An optical encoder reads a glass disc at a gap of 0.1 mm. Its body carries the spindle's bearings and everything that must stay in line with them. Heights are from the joint with the foot.

- Two 698 bearings (19 mm outside, 6 wide) at -2 to 4 and 12 to 18 mm
- Foot below: 78 mm outside, with a 50 mm bore 9 deep. It has three M3 threads on a 58 mm circle at 30, 150 and 270 degrees, and an O-ring of 68.5 mm mean diameter in its face.
- Cap above: 81 mm outside, 70 mm bore for 7.5 mm, its rim at 4.5. This joint must be sealed too.
- At 10.5 mm: three M3 standoffs on the 58 mm circle at 60, 180 and 300 degrees, and the mask's holder at 120 degrees. The holder has two M3 screws 27.5 mm out, 3.5 to either side, and two 3 mm dowels 9 to either side.
- Coolant splashes the outside. 2,000 a year.

The spindle runs only as true as its two seats are in line, so they are one straight bore of 19.02 mm, cut from one side. A lip of 1 mm at the bottom, open to 16.5, stops the lower bearing. The bearings slide in and are bonded, so the bore needs no press fit.

Nearly every surface is round, and the part is small. I turn it from 6061 bar, then drill, tap and ream it. Round the upper bearing the boss is 25 mm across, which leaves a 3 mm wall.

Spigots of 49.96 and 69.96 mm centre foot and cap. The upper one has a groove for a 1.5 mm O-ring, squeezed by 20 %. Between them a rim of 81 mm, 4.5 thick, is clamped by both neighbours.

The deck at 10.5 mm carries standoffs and mask holder. Three counterbores, 5 mm deep, sink the M3 heads that hold the body to the foot, so nothing stands up under the parts on the deck.

CAD program (CadQuery, mm):

```python
"""Encoder body."""

import math
import cadquery as cq

RING_T = 4.5
SLIDE_FIT = 0.04
LEAD_IN = 0.5
DOWEL_D = 4
DOWEL_DEPTH = 7.5
CLEAR = {3: 3.4, 4: 4.5, 5: 5.5, 6: 6.6, 8: 9}
RING_D = 81
BODY_SPIGOT_D = 50
BODY_SPIGOT_H = 3
BODY_PCD = 58
BODY_SCREW_ANGLE = 30
BODY_SINK = (6, 5)
CAP_BORE, DECK_H, CAP_RING, BODY_BOSS_D, BODY_BOSS_H, BODY_LIP_D, BODY_LIP_T = 70, 10.5, (67.6, 1.5), 25, 18, 16.5, 1
SPINDLE_BEARING = (8, 19, 6)
STANDOFF_ANGLE = 60
HEAD_ANGLE = 120
HOLDER_POST = (24.5, 30.5)
HOLDER_SCREW_PITCH = 7
HOLDER_PIN_PITCH = 18
HOLDER_PIN = (3, 12)


def tan(degrees):
    return math.tan(math.radians(degrees))


def polar(radius, degrees):
    return radius * math.cos(math.radians(degrees)), radius * math.sin(math.radians(degrees))


def circle_of(diameter, count, first):
    """The centres of a bolt circle."""
    return [polar(diameter / 2, first + 360 * k / count) for k in range(count)]


def chamfered(corners):
    """The points (diameter, z) of a turned section, with its chamfers worked out."""
    points = []
    for k, (d, z, *cut) in enumerate(corners):
        for other in (corners[k - 1], corners[(k + 1) % len(corners)]) if cut else ():
            part = cut[0] / math.hypot((other[0] - d) / 2, other[1] - z)
            points.append((d + (other[0] - d) * part, z + (other[1] - z) * part))
        points += [] if cut else [(d, z)]
    return points


def half_section(corners):
    return cq.Workplane("XZ").polyline([(d / 2, z) for d, z in chamfered(corners)]).close()


def o_ring_groove(seat_d, ring, middle, in_bore=False):
    """Corners of a radial groove 1.4 cords wide, with z rising."""
    floor, half = ring[0] + 2 * ring[1] * in_bore, 0.7 * ring[1]
    return [(seat_d, middle - half), (floor, middle - half), (floor, middle + half), (seat_d, middle + half)]


def dowel_hole(diameter=DOWEL_D):
    return half_section(
        [(0, 0), (diameter, 0), (diameter, -DOWEL_DEPTH - 1), (0, -DOWEL_DEPTH - 1 - diameter / 2 * tan(20))]
    ).revolve(360, (0, 0, 0), (0, 1, 0))


BODY_OUTSIDE = [(BODY_SPIGOT_D - SLIDE_FIT, -BODY_SPIGOT_H, LEAD_IN), (BODY_SPIGOT_D - SLIDE_FIT, 0), (RING_D, 0, 0.3), (RING_D, RING_T, 0.3), (CAP_BORE - SLIDE_FIT, RING_T),
                *o_ring_groove(CAP_BORE - SLIDE_FIT, CAP_RING, (RING_T + DECK_H) / 2), (CAP_BORE - SLIDE_FIT, DECK_H, LEAD_IN), (BODY_BOSS_D, DECK_H), (BODY_BOSS_D, BODY_BOSS_H, LEAD_IN)]
BODY_INSIDE = [(SPINDLE_BEARING[1] + 0.02, BODY_BOSS_H, 0.3), (SPINDLE_BEARING[1] + 0.02, BODY_LIP_T - BODY_SPIGOT_H), (BODY_LIP_D, BODY_LIP_T - BODY_SPIGOT_H), (BODY_LIP_D, -BODY_SPIGOT_H)]
HOLDER_SCREWS, HOLDER_PINS = ([(sum(HOLDER_POST) / 2, side * pitch / 2) for side in (-1, 1)] for pitch in (HOLDER_SCREW_PITCH, HOLDER_PIN_PITCH))
STANDOFFS = circle_of(BODY_PCD, 3, STANDOFF_ANGLE)


def at_head(radial, across=0):
    """A place by the read head, in the encoder's coordinates."""
    return polar(math.hypot(radial, across), HEAD_ANGLE + math.degrees(math.atan2(across, radial)))


DECK_HOLES, DECK_PINS = STANDOFFS + [at_head(*xy) for xy in HOLDER_SCREWS], [at_head(*xy) for xy in HOLDER_PINS]

pin_hole = dowel_hole(HOLDER_PIN[0])
body = (
    half_section(BODY_OUTSIDE + BODY_INSIDE)
    .revolve(360, (0, 0, 0), (0, 1, 0))
    .copyWorkplane(cq.Workplane("XY", origin=(0, 0, DECK_H)))
    .pushPoints(circle_of(BODY_PCD, 3, BODY_SCREW_ANGLE))
    .cboreHole(CLEAR[3], BODY_SINK[0], BODY_SINK[1])
    .pushPoints(DECK_HOLES)
    .hole(3)
)
for x, y in DECK_PINS:
    body = body.cut(pin_hole.translate((x, y, DECK_H)))

result = body
```
